- Carries the propeller of an underwater scooter straight from its motor. Heights are from the propeller-end face.
- Two 626 bearings (bore 6, width 6): at 63.7 to 69.7 and at 112.4 to 118.4. The second takes the thrust.
- Motor rotor, bore 8, at 80.4 to 108.4, bonded; it goes on from the motor end.
- Two lip seals for a 6 mm shaft, at 51.9 to 59.9. They are pushed on from the propeller end.
- Spinner, bore 6, from 4.4 to 40.9, driven by a 2.5 mm cross pin at 19.4 that slips out by hand.
- A washer seats on the end face; its M4 screw enters 7.2 mm.
- 0.53 N m lasting, 0.8 peak; 64 N thrust, 17 N of water pressure and 50 N preload toward the motor; 7,500 rpm.
- Sea water and sand up to the seals.
- 20,000 a year.

Sea water reaches nearly half of this shaft, so it is 316 stainless, turned with stock on its seats and then ground. 316 is soft, and sand under a seal lip would groove it; the seal track is therefore ground to 5.94 mm and hard-chromed to 5.97.

Diameters step up from both ends, so each piece slides over a smaller one to its seat. The journals are 6.005 mm for a light press. A 9.5 mm collar parts the first bearing from the rotor. The rotor's seat is 7.96 mm, which leaves a film for the adhesive, and its end forms the shoulder that hands the thrust to the second bearing.

The pin's hole is 2.6 mm, a slip fit, and countersunk to 3.4 mm because the seal lips pass over it. It is the weakest section: 800 N mm over about 26 mm³ gives 31 MPa before stress concentration, which 316 bears. The end is tapped M4, 8.5 mm deep.

The part in CadQuery (millimetres):

```python
"""Shaft."""

import cadquery as cq

Z_PROP = 44
Z_HULL = 124
BEARING_W = 6
WAVE_T = 1.5
BARREL_H = 38
BEARING_FLOOR = -18.2
Z_BELL = Z_HULL + BARREL_H
Z_SHAFT = Z_PROP - 0.4  # the washer seats on the shaft, and leaves the hub free
Z_BEARINGS = (Z_HULL + BEARING_FLOOR + WAVE_T, Z_BELL - BEARING_W)
SHAFT_D, JOURNAL_D, ROTOR_SEAT_D, COLLAR_D = 5.94, 6.005, 7.96, 9.5  # the seal track before its chrome; journals k5; the rotor is bonded on its seat
SHAFT_L = Z_BELL - Z_SHAFT
SHAFT_TAP, SHAFT_DRILL = 8.5, 11
PIN_HOLE = 2.6
PIN_SINK = 3.4
HUB_H = 22
PIN_BELOW = 3  # under the spinner's shoulder
Z_SPINNER = Z_PROP + HUB_H

SHOULDERS = (Z_BEARINGS[0] + BEARING_W - Z_SHAFT, Z_HULL - Z_SHAFT, Z_BEARINGS[1] - Z_SHAFT)
JOURNAL_FROM = Z_BEARINGS[0] - Z_SHAFT - 0.5
SHAFT_REAR = [(SHAFT_D / 2 - 0.3, 0), (SHAFT_D / 2, 0.8), (SHAFT_D / 2, JOURNAL_FROM - 0.5),
              (JOURNAL_D / 2, JOURNAL_FROM), (JOURNAL_D / 2, SHOULDERS[0]), (COLLAR_D / 2, SHOULDERS[0])]
SHAFT_FRONT = [(JOURNAL_D / 2 - 0.4, SHAFT_L), (JOURNAL_D / 2, SHAFT_L - 0.4), (JOURNAL_D / 2, SHOULDERS[2]), (ROTOR_SEAT_D / 2 - 0.3, SHOULDERS[2]),
               (ROTOR_SEAT_D / 2, SHOULDERS[2] - 1), (ROTOR_SEAT_D / 2, SHOULDERS[1]), (COLLAR_D / 2, SHOULDERS[1])]
SHAFT_PIN_AT = Z_SPINNER - PIN_BELOW - Z_SHAFT

shaft = (
    cq.Workplane("XZ")
    .polyline([(0, 0), *SHAFT_REAR, *reversed(SHAFT_FRONT), (0, SHAFT_L)])
    .close()
    .revolve(360, (0, 0), (0, 1))
    .faces("<Z").workplane(origin=(0, 0, 0))
    .cskHole(2 * 2, 2 * 2.2, 60, depth=SHAFT_TAP)
    .faces("<Z").workplane(origin=(0, 0, 0))
    .hole(2 * 1.65, SHAFT_DRILL)
)

# both mouths of the pin's hole are countersunk, since the seals' lips pass them
for side in (1, -1):
    mouth = cq.Plane(origin=(side * SHAFT_D / 2, 0, SHAFT_PIN_AT), xDir=(0, 1, 0), normal=(side, 0, 0))
    shaft = shaft.copyWorkplane(cq.Workplane(mouth)).cskHole(PIN_HOLE, PIN_SINK, 90, depth=SHAFT_D)

result = shaft
```
